A 2.0 kg battery, 215 mm long, 80 wide and 66 high, rides on a quadcopter's top deck, and this part keeps it from sliding and from touching the deck's screws. With x from the pack's front face, the deck has 3.2 mm holes at x = 41 and 189, 26 mm either side of the centre line, and slots for two 20 mm straps at x = 63 and 170 that run down the pack's sides. Foam pads 3 mm thick and 20 mm wide lie under the pack along both rows of screws; at the rear the pack's wrap overhangs by 14 mm, starting 9 mm above its underside, and a hard stop pushes the pack fore or aft with 59 N. Crews change packs several times a day, and 60 aircraft are built a year.

A tray this size would need a large mould, which 60 a year can't repay, so it is sintered in PA12.

The straps hold the pack down, but webbing gives lengthwise, so end walls take the 59 N. They are 4 mm thick, 56 mm wide and 13 mm high. The pack's underside lies 7 mm up, on a 4 mm floor and 3 mm of foam, so the walls overlap it by 6 mm and still pass 3 mm under the overhanging wrap. Bending at the floor is 59 x 6 / 149 = 2.4 MPa.

Those 3 mm are the foam's whole thickness. Walls 15 mm high would overlap the pack by 8 mm but leave only 1 mm under the wrap: tight straps or a hard landing can squash the foam by more, and the wrap would then chafe on the rear wall's sharp outer edge.

Inside, the tray is 217 mm long and 86 mm wide, so a pack drops in easily. Low rims, 10 mm high, run along the sides. The screw holes are countersunk to 6.8 mm, which keeps the heads below the foam. Strap slots of 25 x 3 mm match the deck's. Two windows of 92 x 30 mm between the pads save about 22 g.

The model, in CadQuery:

```python
"""Battery tray. Its underside is at z = 0 and the pack's front face at x = -133; +x runs to the rear."""

import cadquery as cq

SIDES = (-1, 1)
M3_PRINTED = 3.4
M3_SINK = 6.8
WINDOW_R = 4
BATTERY_W = 80
TRAY_X, TRAY_L, TRAY_W, TRAY_H, TRAY_FLOOR, TRAY_LIP = -138, 225, 91, 10, 4, 2.5
TRAY_END, END_W, END_H = 4, 56, 13  # the end walls stop the pack fore and aft, and clear its wrap when the foam is squashed
TRAY_WINDOWS = [(-78, 0, 92, 30), (27, 0, 92, 30)]
PAD_Y = 26
TRAY_SCREWS = [(x, s * PAD_Y) for x in (-92, 56) for s in SIDES]
STRAP_SLOT = (22, 3)
STRAPS_X = (-70, 37)


def rounded_block(x, y, z, length, width, height, radius):
    return (
        cq.Workplane("XY", origin=(x, y, z))
        .rect(length, width)
        .extrude(height)
        .edges("|Z")
        .fillet(radius)
    )


def strap_slots(places_x, inside, size, depth):
    return (
        cq.Workplane("XY")
        .pushPoints([(x, s * (inside + size[1]) / 2) for x in places_x for s in SIDES])
        .slot2D(size[0] + size[1], size[1])
        .extrude(depth)
    )


straps = strap_slots(STRAPS_X, BATTERY_W, STRAP_SLOT, TRAY_FLOOR)
mid_x = TRAY_X + TRAY_L / 2

end = (
    cq.Workplane("YZ", origin=(TRAY_X, 0, 0))
    .center(0, END_H / 2)
    .rect(END_W, END_H)
    .extrude(TRAY_L)
    .edges("|X and >Z")
    .fillet(2)
)
pocket = rounded_block(
    mid_x, 0, TRAY_FLOOR, TRAY_L - 2 * TRAY_END, TRAY_W - 2 * TRAY_LIP, END_H, 1.5
)
tray = (
    rounded_block(mid_x, 0, 0, TRAY_L, TRAY_W, TRAY_H, 4)
    .union(end)
    .cut(pocket)
    .edges("|Y")
    .edges(">Z")
    .edges("not (<X or >X)")
    .chamfer(1)
)

tray = tray.cut(straps)
for x, y, length, width in TRAY_WINDOWS:
    tray = tray.cut(rounded_block(x, y, 0, length, width, TRAY_FLOOR, WINDOW_R))

tray = (
    tray.copyWorkplane(cq.Workplane("XY", origin=(0, 0, TRAY_FLOOR)))
    .pushPoints(TRAY_SCREWS)
    .cskHole(M3_PRINTED, M3_SINK, 90, depth=TRAY_FLOOR)
)

result = tray
```
